On top of an operator's console stands a short post for the signal lamp and the teach pendant. Please design that post; we build 150 consoles a year.

Heights are from the steel seat plate below it, which is 50 × 58 mm with a central 24 mm cable hole.
- At 274 mm: the underside of the lamp's adapter, a 48 mm steel disc with a 16 mm bore.
- At 168 mm: the centre of the pendant's steel arm, 25 mm wide and 50 mm high, which meets the front.
- Inside: the lamp's 5 mm lead, from top to bottom.

The lamp weighs 0.3 kg and the pendant 1.8 kg. The real load is a careless shove on the pendant: 200 N at 174 mm.

A hollow section carries the load and hides the lead, and a square one gives the pendant's arm a flat face. So the mast is a plain length of S235 tube, 35 × 35 × 2 mm, sawn square at 274 mm.

The shove bends its root with 200 × 174 = 34,800 N mm. The section modulus is (35⁴ − 31⁴)/(6 × 35) = 2,750 mm³, or about 2,600 with the rounded corners, which gives 13 MPa. That is low for mild steel, and 2 mm still welds easily.

The 35 mm width suits both joints. The 25 mm arm leaves 5 mm on each side, of which the tube's corner radius takes 4. A 2 mm fillet weld still fits: it covers the 1 mm of flat and the first 1 mm of the curve, which falls away by only 0.13 mm there. The tube's rounded corners stay just inside the 48 mm disc above. The 31 mm bore clears the 24 mm cable hole below. No holes or machining are needed.

CAD program (CadQuery, mm):

```python
"""Mast."""

import cadquery as cq

CAB_TOP = 785
MAST_FOOT_H = 125
MAST, MAST_WALL, MAST_TOP, MAST_COLLAR = 35, 2, 1190, (50, 58, 6)
MAST_L = MAST_TOP - CAB_TOP - MAST_FOOT_H - MAST_COLLAR[2]


def box_tube(w, h, wall, length, radius=None):
    """A length of hollow section, up from the plane."""
    radius = radius or 2 * wall
    outer = cq.Workplane("XY").rect(w, h).extrude(length).edges("|Z").fillet(radius)
    inner = (
        cq.Workplane("XY")
        .rect(w - 2 * wall, h - 2 * wall)
        .extrude(length)
        .edges("|Z")
        .fillet(radius - wall)
    )
    return outer.cut(inner)


mast = box_tube(MAST, MAST, MAST_WALL, MAST_L)

result = mast
```
